- Clamps a drone's motor and speed controller to the end of an arm.
- Datum: the rotor axis crosses the tube axis at x = 0, z = 0; x outward.
- Tube: 39.7 mm outside, ending at x = 42, with level 3.2 mm cross holes at x = 0.
- Motor plate: 84 x 60 mm, underside at z = 35, tapped M3 at x = ±32, y = ±26.
- Speed controller: its middle is 43.4 mm wide and lies between z = 23 and 34.2, with a 1 mm thermal pad squeezed between it and the motor plate. Its wider ends limit the mount to x = -55 to 58.
- Three leads rise from the tube's open end into the controller.
- On four arms a spray-rod holder straddles the mount's underside, 14.2 mm between its tabs, with M3 screws along y at x = 0 and 36, z = -27.5.
- Load: 130 N upward and 4.8 N·m about the rotor axis.
- Wet; the controller needs air.
- Make 1,200 each year.

Clamp below, controller above: both keep the same section along the arm, so one 6061 extrusion gives most of the shape. At 1,200 a year the die pays, and each piece is sawn off square, 113 mm long, and its outer end is then mitred by 18 degrees below z = 18.5.

The clamp is bored to 39.8 mm, with a wall of 3.2 mm, and grips the tube over 97 mm. The rib below is slit 2 mm wide and milled into three lugs, each 10 mm long and 14 mm wide, with an M3 screw through each. The spray-rod holder uses two of them. M3 cross screws at x = 0 keep the motor level.

On top, a channel 44 mm wide and 12 mm deep holds the controller under the motor plate. A fully round clamp would stand 0.1 mm proud of the channel's floor, in a strip 4.3 mm wide along its middle, and the controller would rock on it. So the section is flat there, at z = 23, which leaves 3.1 mm of wall. The plate's screws come up through the channel's thick sides. Openings 44 mm long and 7 mm high in both sides let air through, and a 13 x 18 mm window past the tube's end lets the leads up.

The model, in CadQuery:

```python
"""Motor mount."""

from math import radians, tan
import cadquery as cq

CLEAR = {3: 3.4, 4: 4.5, 5: 5.5}
LEAD_IN = 0.5  # chamfer at the mouth of a seat
BODY_D = 46
TUBE_SEAT = 39.8
LUG_HALF = 7
LUG_FILLET = 4.2
LUG_Z = -27.5
SLIT = 2
SLIT_Z = -19
MOUNT_IN = -55
MOUNT_OUT = 52
MOUNT_MITRE = 18
MOUNT_TRIM = 58
MOUNT_D = 46.2
CHANNEL_OUT, CHANNEL_IN, CHANNEL_UNDER, CHANNEL_FLOOR, CHANNEL_TOP = 30, 22, 20, 23, 35
RIB_Z, MOUNT_LUGS, MOUNT_LUG_HALF, VENT_HALF, VENT_Z = -32, (-36, 0, 36), 5, 22, 28
LEAD_WAY = (48.5, 13, 18)  # middle, length, width
MOTOR_PLATE_SCREWS = [(x, y) for x in (-32, 32) for y in (-26, 26)]


def mount_extrusion(bore=TUBE_SEAT):
    """The extrusion: tube clamp, lug rib below, controller channel above."""
    length = MOUNT_TRIM - MOUNT_IN
    end = cq.Workplane("YZ", origin=(MOUNT_IN, 0, 0))
    # the clamp's back is flat, level with the channel's floor, so that the controller can't rock
    back = end.center(0, (CHANNEL_FLOOR + CHANNEL_TOP) / 2).rect(2 * CHANNEL_IN, CHANNEL_TOP - CHANNEL_FLOOR).extrude(length)
    rib = end.center(0, RIB_Z / 2).rect(2 * LUG_HALF, -RIB_Z).extrude(length)
    channel = end.polyline([
        (-15, 12), (15, 12), (15, CHANNEL_UNDER), (CHANNEL_OUT, CHANNEL_UNDER), (CHANNEL_OUT, CHANNEL_TOP), (CHANNEL_IN, CHANNEL_TOP), (CHANNEL_IN, CHANNEL_FLOOR),
        (-CHANNEL_IN, CHANNEL_FLOOR), (-CHANNEL_IN, CHANNEL_TOP), (-CHANNEL_OUT, CHANNEL_TOP), (-CHANNEL_OUT, CHANNEL_UNDER), (-15, CHANNEL_UNDER),
    ]).close().extrude(length)
    return (
        end.circle(MOUNT_D / 2).extrude(length)
        .cut(back)
        .union(rib)
        .union(channel)
        .cut(end.circle(bore / 2).extrude(length))
    )


def mount_gaps():
    """What is cut from the rib beside its three lugs."""
    top = -MOUNT_D / 2 - 0.1
    edges = [MOUNT_IN - 20, *[x + s * MOUNT_LUG_HALF for x in MOUNT_LUGS for s in (-1, 1)], MOUNT_OUT + 10]
    return [
        cq.Workplane("XZ").center((a + b) / 2, top - 10).rect(b - a, 20)
        .extrude(LUG_HALF, both=True).edges("|Y").fillet(LUG_FILLET)
        for a, b in zip(edges[::2], edges[1::2])
    ]


def lug_corners():
    """What rounds the lugs' ends."""
    lugs = cq.Workplane("XZ").pushPoints([(x, LUG_Z) for x in MOUNT_LUGS]).circle(MOUNT_LUG_HALF).extrude(LUG_HALF, both=True)
    return (
        cq.Workplane("XZ")
        .pushPoints([(x, LUG_Z - MOUNT_LUG_HALF) for x in MOUNT_LUGS])
        .rect(2 * MOUNT_LUG_HALF + 2, 2 * MOUNT_LUG_HALF)
        .extrude(LUG_HALF, both=True)
        .cut(lugs)
    )


def make_motor_mount():
    slope = tan(radians(MOUNT_MITRE))
    reach = slope * CHANNEL_TOP
    mitre = (
        cq.Workplane("XZ")
        .polyline([(MOUNT_OUT - reach, -CHANNEL_TOP), (MOUNT_OUT + reach, CHANNEL_TOP), (MOUNT_OUT + reach, -CHANNEL_TOP)])
        .close()
        .extrude(2 * CHANNEL_OUT, both=True)
    )
    mount = mount_extrusion().cut(mitre)
    mount = mount.faces("<X").edges(cq.selectors.RadiusNthSelector(0)).chamfer(LEAD_IN)

    for gap in mount_gaps():
        mount = mount.cut(gap)
    mount = mount.cut(lug_corners())

    slit = (
        cq.Workplane("YZ", origin=(MOUNT_IN, 0, (RIB_Z + SLIT_Z) / 2))
        .rect(SLIT, SLIT_Z - RIB_Z)
        .extrude(MOUNT_TRIM - MOUNT_IN)
    )
    vent = (
        cq.Workplane("XY", origin=(0, 0, VENT_Z))
        .rect(2 * VENT_HALF, 2 * CHANNEL_OUT)
        .extrude(CHANNEL_TOP - VENT_Z)
    )
    lead_way = (
        cq.Workplane("XY", origin=(LEAD_WAY[0], 0, CHANNEL_TOP))
        .rect(*LEAD_WAY[1:])
        .extrude(-CHANNEL_TOP / 2)
        .edges("|Z").fillet(LUG_FILLET)
    )
    plate_screws = (
        cq.Workplane("XY", origin=(0, 0, CHANNEL_TOP))
        .pushPoints(MOTOR_PLATE_SCREWS)
        .circle(CLEAR[3] / 2)
        .extrude(-CHANNEL_TOP / 2)
    )
    mount = mount.cut(slit).cut(vent).cut(lead_way).cut(plate_screws)

    # across a slit lug: clear in the near half, tapped M3 in the far half
    clamps = cq.Workplane("XZ").pushPoints([(x, LUG_Z) for x in MOUNT_LUGS])
    mount = mount.cut(clamps.circle(CLEAR[3] / 2).extrude(LUG_HALF))
    mount = mount.cut(clamps.circle(3 / 2).extrude(-LUG_HALF))
    return mount.cut(cq.Workplane("XZ").circle(3 / 2).extrude(BODY_D, both=True))


result = make_motor_mount()
```
